A lock nut has to clamp a pair of angular contact bearings on a ball screw, but its thread starts too far away. Bridge the gap. There are two screws in each machine, so 40 pieces a year.

Measure along the shaft from the shoulder that the bearings sit against. The bearings end at 16 mm; their inner rings are 10 mm in the bore and about 15 mm outside. The housing wall beyond them has a 22 mm bore and ends at 24 mm. The journal is 10 mm in diameter, threaded M10 x 0.75 from 22 to 33 mm. The nut is 8 mm long and 16 mm across flats, and a spanner must reach it beyond the wall.

Clamping and drive forces together reach about 3 kN. The part turns with the screw.

The length settles the job. At 9 mm the sleeve ends at 25 mm, so the nut sits 1 mm outside the housing wall, where a spanner reaches it, and finishes exactly at the thread's end.

An outside diameter of 14 mm bears on the inner ring alone and runs 4 mm clear of the wall all round. The bore is 10.2 mm, so it slides over the journal and the thread.

With 0.3 mm chamfers the end faces still have 59 mm², so 3 kN presses them with about 50 MPa, far below yield for 304 stainless steel. That steel also needs no plating that could flake into the bearings.

It is turned from bar in two set-ups, tumbled and passivated.

The model, in CadQuery:

```python
"""Sleeve. z = 0 on the end that meets the bearings, 16 mm from the shaft's shoulder; +z runs toward the nut."""

import cadquery as cq

JOURNAL_D = 10
SLEEVE_D = 14
SLEEVE_BORE = JOURNAL_D + 0.2
SLEEVE_L = 9

result = (
    cq.Workplane("XY")
    .circle(SLEEVE_D / 2)
    .circle(SLEEVE_BORE / 2)
    .extrude(SLEEVE_L)
    .edges(cq.selectors.RadiusNthSelector(-1))
    .chamfer(0.3)
)
```
